- Purpose: last gear before the output of a micro servo.
- Datum for heights: the servo's base, mm.
- Runs freely on a fixed, hardened 1.2 pin. The gear below it ends at 20.85, the pin's upper socket starts at 27.1.
- Both mates turn on one axis, 6.75 away.
- Driver: acetal pinion, 9 teeth, module 0.35, 25°, 0.80 thick, tip radius 2.08, from 20.5 to 22.6; a wheel under it ends at 20.5. Reduction 3.33:1.
- Driven: acetal wheel, 28 teeth, module 0.35, 20°, 0.755 thick, tip radius 5.42, from 22.65 to 26.95. Reduction 3.11:1.
- Side walls 5.5 from the pin.
- Load at stall: 83 mN m in, 50 N on the teeth that drive the output. 310 rpm, greased.
- 200,000 a year.

Fifty newtons on nine small teeth decides the material. The estimated root stress is 131 MPa, and acetal yields at 65, so the gear is steel.

Wheel and pinion are one piece. A hob could not run out past the pinion's foot, because the wheel is in the way. Metal injection moulding forms both sets of teeth, and only the bore is reamed afterwards, to 1.23 mm.

The acetal mates need thick teeth, so the steel ones are thin: 0.19 mm on the 30-tooth wheel and 0.54 on the pinion, measured on the reference circles. The wheel's teeth see an estimated 200 MPa, half of yield.

The wheel is 1.45 mm thick and ends 0.3 under the output wheel. The pinion is 4.7 mm long and overlaps its 4.3 mm mate at both ends. The bore runs the full 6.15 mm, which keeps the pressure on the pin near 50 / (1.2 × 6.15) = 7 MPa.

The model, in build123d:

```python
"""Third gear. The wheel's underside lies on z = 0, which is 20.9 above the servo's base; the pinion points up."""

from collections import namedtuple
from math import acos, cos, degrees, hypot, radians, sin, tan
from build123d import *

STEEL_PLAY = 0.03
END_PLAY = 0.05  # at each thrust face, so 0.15 in a stack of gears
SOCKET_BOSS_Z = 27.1
PIN_BOSS_TOP = 18.55
Gear = namedtuple("Gear", "module teeth pressure thickness tip_r root_r blend", defaults=[0])
THIRD_WHEEL = Gear(0.35, 30, 25, 0.19, 5.34, 4.6, 0.13)
THIRD_PINION = Gear(0.35, 9, 20, 0.54, 1.98, 1.26, 0.11)
FIRST_FACE = 0.8
SECOND_FACE = 1.0
THIRD_FACE = 1.45
WHEEL_GAP = 0.4
BOSS_RECESS_D, BOSS_RECESS_DEPTH = 2.8, 0.3  # the pin's boss reaches into the first wheel
FIRST_Z = PIN_BOSS_TOP + END_PLAY - BOSS_RECESS_DEPTH  # underside of each wheel
SECOND_Z = FIRST_Z + FIRST_FACE + WHEEL_GAP
THIRD_Z = SECOND_Z + SECOND_FACE + WHEEL_GAP
GATES, GATE_R, GATE_WELL_D, GATE_SINK = 3, 3.4, 1.5, 0.3  # each gate's stub stays in a well under the wheel
BORE_LEAD = 0.15
PIN_D = 1.2
CENTRED_UP = (Align.CENTER, Align.CENTER, Align.MIN)


def level(z):
    return Plane.XY.offset(z)


def polar(radius, angle):
    return radius * cos(radians(angle)), radius * sin(radians(angle))


def gear_outline(gear, z, tooth_at=None, gap_at=None):
    """Involute teeth with rounded roots; a tooth or a gap points along the angle given."""
    pressure, half_pitch = radians(gear.pressure), 180 / gear.teeth
    base = gear.module * gear.teeth / 2 * cos(pressure)
    root, tip = gear.root_r, gear.tip_r
    foot = root + 0.25 * gear.module

    def half_tooth(radius):
        roll = acos(min(1, base / radius))
        return degrees(gear.thickness / (gear.module * gear.teeth) + tan(pressure) - pressure - tan(roll) + roll)

    radii = [foot + (tip - foot) * k / 4 for k in range(5)]
    first = gap_at + half_pitch if tooth_at is None else tooth_at
    with BuildSketch(level(z)) as outline:
        with BuildLine():
            for middle in (first + 2 * half_pitch * k for k in range(gear.teeth)):
                rising, falling = ([polar(r, middle + side * half_tooth(r)) for r in radii] for side in (-1, 1))
                Spline(rising)
                Line(rising[-1], falling[-1])
                Spline(falling)
                ThreePointArc(falling[0], polar(root, middle + half_pitch), polar(foot, middle + 2 * half_pitch - half_tooth(foot)))
        make_face()
        if gear.blend:
            fillet(vertices().filter_by(lambda v: abs(hypot(v.X, v.Y) - foot) < 0.001), gear.blend)
    return outline.sketch


def lead_in(x, y, z, diameter, size, way):
    """The cone that chamfers a hole's mouth at height z; way is +1 if the mouth looks up."""
    mouth = Plane((x, y, z - way * size), z_dir=(0, 0, way))
    return Solid.make_cone(diameter / 2, diameter / 2 + size, size, mouth)


bore = PIN_D + STEEL_PLAY
wheel = THIRD_WHEEL
face = THIRD_FACE
wheel_gap_at = 0
pinion = THIRD_PINION
height = SOCKET_BOSS_Z - END_PLAY - THIRD_Z
pinion_tooth_at = 0
bore = bore
recess = 0.0

with BuildPart() as gear:
    extrude(gear_outline(wheel, 0, gap_at=wheel_gap_at), face, dir=(0, 0, 1))
    extrude(gear_outline(pinion, face, tooth_at=pinion_tooth_at), height - face, dir=(0, 0, 1))
    Cylinder(bore / 2, height, align=CENTRED_UP, mode=Mode.SUBTRACT)
    if recess:
        Cylinder(BOSS_RECESS_D / 2, recess, align=CENTRED_UP, mode=Mode.SUBTRACT)
    add(lead_in(0, 0, recess, bore, BORE_LEAD, -1), mode=Mode.SUBTRACT)
    with PolarLocations(GATE_R, GATES):
        Cone(GATE_WELL_D / 2, GATE_WELL_D / 2 - GATE_SINK / 2, GATE_SINK, align=CENTRED_UP, mode=Mode.SUBTRACT)

result = gear.part
```
